- The free end of a ball screw turns inside a hollow rod. This piece steadies it there.
- Datum z = 0: shoulder of the screw's 25 mm end journal, z toward the tip. Behind it the screw is 31 in diameter back to z = −5, then 63.
- A 6005 ball bearing (25 x 47 x 12) sits on the journal from z = 0. It is kept in this piece by a 47 x 1.75 bore circlip.
- The rod's bore is 66, steel and greased. The rod slides over this piece by 210 mm at 50 mm/s without turning; the screw turns at 250 rpm.
- The screw's end lies at z = 17, and nothing may reach beyond it.
- Air must pass from one side to the other.
- Make 200 a year.

The ring stands still in the rod and slides, while the bearing lets the screw turn. Phosphor bronze slides on the steel bore. It is turned and parted from cast tube.

The outside is 65.5, which leaves 0.25 mm all round in a deep bore. The ring runs from z = −4, 1 mm clear of the turning 63 mm face, to z = 17, level with the screw's end.

The bearing's seat is bored to 46.98. That small press keeps its grip when the bronze warms and grows more than the steel ring. A lip with a 42 bore stops the bearing at the rear, and a 1.9 mm groove for the circlip holds it at the front.

Grease can close the gap round the outside, so six 3 mm holes on a 57.5 circle let the air through. They leave 2.5 mm of wall to the groove and to the outside.

The part in CadQuery (millimetres):

```python
"""Tip guide."""

import cadquery as cq

EDGE = 0.5  # chamfer on turned edges
LEAD_IN = 1  # chamfer on spigots, seats and shaft ends
OUTER_RING_FIT = 0.02

TIP_BEARING = (25, 47, 12)
CLIP_PLAY = 0.15
GUIDE_CLIP = (42, 49.5, 1.75)  # DIN 472 47: inside, groove, thickness
TIP_LIP = 4
ROD_BORE = 66
GUIDE_L, GUIDE_PLAY, GUIDE_BORE = 17, 0.5, TIP_BEARING[1] - OUTER_RING_FIT  # bronze keeps its grip on the bearing when warm; the play is for the rod's deep bore
GUIDE_VENTS, GUIDE_VENT_CIRCLE, GUIDE_VENT = 6, 57.5, 3

outside_r = (ROD_BORE - GUIDE_PLAY) / 2
lip_r = (TIP_BEARING[1] - 5) / 2
bore_r = GUIDE_BORE / 2
groove_r = GUIDE_CLIP[1] / 2
groove_start = TIP_BEARING[2]
groove_end = groove_start + GUIDE_CLIP[2] + CLIP_PLAY

half_section = [
    # outside
    (outside_r - LEAD_IN, -TIP_LIP),
    (outside_r, -TIP_LIP + LEAD_IN),
    (outside_r, GUIDE_L - LEAD_IN),
    (outside_r - LEAD_IN, GUIDE_L),
    # bearing bore and clip groove
    (bore_r + EDGE, GUIDE_L),
    (bore_r, GUIDE_L - EDGE),
    (bore_r, groove_end),
    (groove_r, groove_end),
    (groove_r, groove_start),
    (bore_r, groove_start),
    (bore_r, 0),
    # lip
    (lip_r + EDGE, 0),
    (lip_r, -EDGE),
    (lip_r, -TIP_LIP + EDGE),
    (lip_r + EDGE, -TIP_LIP),
]

guide = (
    cq.Workplane("XZ")
    .polyline(half_section)
    .close()
    .revolve(360, (0, 0, 0), (0, 1, 0))
    .faces(">Z")
    .workplane(origin=(0, 0, GUIDE_L))
    .polarArray(GUIDE_VENT_CIRCLE / 2, 0, 360, GUIDE_VENTS)
    .hole(GUIDE_VENT)
)

result = guide
```
